A squeegee draws dirty water off the floor between two curved rubber blades. I need the piece that backs the front blade and hangs it from the squeegee's flat stainless beam.

Heights are from the blade's lower edge, angles from the middle of the bow. The beam's underside is at 50. The blade, 3 thick and 49.5 tall, lies against your concave face, radius 655. A 1.5 thick clamp strip covers it from the other side. M5 × 10 screws pass through strip and blade at height 37, at 0°, ±13.5°, ±27° and ±40°. Rubber seals close the channel behind you at ±42.5°. The blade must be free to bend below height 22.

Drag is some 60 N, spread along the edge. Behind you runs the suction channel, so nothing bulky may stand out there. Dirty water, detergent, grit; blades are changed often. We build 400 a year.

Blades are changed often and the channel behind must stay clear, so the screws go into threads in the rib itself, with no nuts.

That sets the thickness. After 4.5 mm of strip and rubber, an M5 × 10 screw has 5.5 mm left. A 5 mm rib uses it all, and only 0.5 mm stands out into the channel. For strength it is ample: 60 N at 50 mm is 3 N m over nearly a metre of weld.

The rib is a strip of stainless 304, 28 mm high, from 22 mm up to the beam at 50 mm. It is cut flat by laser, rolled to an inner radius of 655 mm, tapped and welded under the beam. Its lower edge is the line the blade bends over.

It spans 42.5° to each side, about 975 mm along the curve, and ends where the seals sit. Seven M5 holes lie at 37 mm height.

The part in OpenSCAD (millimetres):

```openscad
// Front rib.

$fn = 96;

RIB_R = 655;
BOW_ANGLE = 42.5;
RIB_T = 5;
BOW_Z = 50;
BLADE_SCREWS = [-40, -27, -13.5, 0, 13.5, 27, 40];
BLADE_SCREW_Z = 37;

low = 22;
diameter = 5;
eps = 1;

// A place on a round wall, at an angle from -y (the middle of the bow), with its z pointing out.
module radial(radius, angle, z) {
    rotate([0, 0, angle])
        translate([0, -radius, z])
            rotate([90, 0, 0])
                children();
}

// A piece of a ring, even about -y.
module sector(inner, outer, half_angle, low, high) {
    rotate([0, 0, -90 - half_angle])
        rotate_extrude(angle = 2 * half_angle, $fn = 720)
            translate([inner, low])
                square([outer - inner, high - low]);
}

difference() {
    sector(RIB_R, RIB_R + RIB_T, BOW_ANGLE, low, BOW_Z);

    for (a = BLADE_SCREWS)
        radial(RIB_R - eps, a, BLADE_SCREW_Z)
            cylinder(d = diameter, h = RIB_T + 2 * eps);
}
```
